The user of this tester chooses a cable rating and a vehicle state with two identical knobs, outdoors and at −10 to 40 °C. That makes 4,000 a year. Both turn endlessly on encoders with 20 detents, and the display shows the setting.

Heights are from the panel's top. The encoder's shaft is 6 mm thick and ends at 16.5 mm; its last 12 mm are flatted to 4.5 mm. The shaft also presses in by 0.5 mm.

A user may lean on a knob with 100 N. The board that carries the encoder may sag 1.0 mm beyond the shaft's travel; after that the panel has to take the load.

The recess that holds the display window starts 13.3 mm from the shaft's axis. The closed lid is 25 mm above the panel. The knob must come off without harm, because the panel is lifted for repair.

The window limits the diameter: 26 mm leaves 0.3 mm to its recess. Twelve shallow flutes give the fingers hold. There is no pointer, as the encoder has no fixed zero.

The knob's roof rests on the shaft's end, which puts the skirt's foot 1.5 mm above the panel. That is the 0.5 mm press plus the 1.0 mm of sag. A harder push lands the skirt on the panel, where 100 N on π × (13² − 11²) = 151 mm² is only 0.7 MPa. The top is 19 mm up, 6 mm below the lid.

A hub with a D-shaped bore carries the torque on the shaft's flat. It is 11 mm deep, 1 mm less than the flat, so it never meets the full round. An M3 set screw presses on the flat and lets the knob be removed; a web between hub and skirt gives it thread.

It is injection moulded in ABS, hollow, with a 2 mm skirt and a 2.5 mm roof. The screw's hole crosses the draw, so it is drilled and tapped afterwards.

CAD program (build123d, mm):

```python
"""Knob. Here z = 0 is the skirt's foot, 1.5 mm above the panel's top."""

from build123d import *

KNOB_D = 26
KNOB_H = 17.5
SET_SCREW = Pos(0, 1.5, 11) * Rot(-90, 0, 0)  # its tip on the shaft's flat
UP, DOWN = (Align.CENTER, Align.CENTER, Align.MIN), (Align.CENTER, Align.CENTER, Align.MAX)
drilled = True

with BuildPart() as knob:
    Cone(KNOB_D / 2, KNOB_D / 2 - 0.5, KNOB_H, align=UP)
    fillet(knob.edges().sort_by(Axis.Z)[-1], 1.2)
    with PolarLocations(KNOB_D / 2 + 0.3, 12, 15):  # flutes
        with Locations(Pos(0, 0, 2) * Rot(0, -1.6, 0)):
            Cylinder(0.9, KNOB_H, align=UP, mode=Mode.SUBTRACT)
    Cone(KNOB_D / 2 - 2, KNOB_D / 2 - 2.4, KNOB_H - 2.5, align=UP, mode=Mode.SUBTRACT)
    with Locations((0, 0, KNOB_H - 2.5)):  # hub for a 6 mm shaft with a 4.5 mm flat
        Cone(4.6, 4.8, 11, align=DOWN)
    with BuildSketch(Plane.XY.offset(KNOB_H - 2.5)):  # web for the M3 set screw
        Rectangle(6.2, KNOB_D / 2 - 1.5, align=(Align.CENTER, Align.MIN))
    extrude(amount=-7, taper=1)
    with BuildSketch(Plane.XY.offset(KNOB_H - 2.5)):
        Circle(3.05)
        split(bisect_by=Plane.XZ.offset(-1.55))
    extrude(amount=-11, taper=-0.5, mode=Mode.SUBTRACT)
    if drilled:
        with Locations(SET_SCREW):
            Cylinder(1.5, KNOB_D / 2, align=UP, mode=Mode.SUBTRACT)

result = knob.part
```
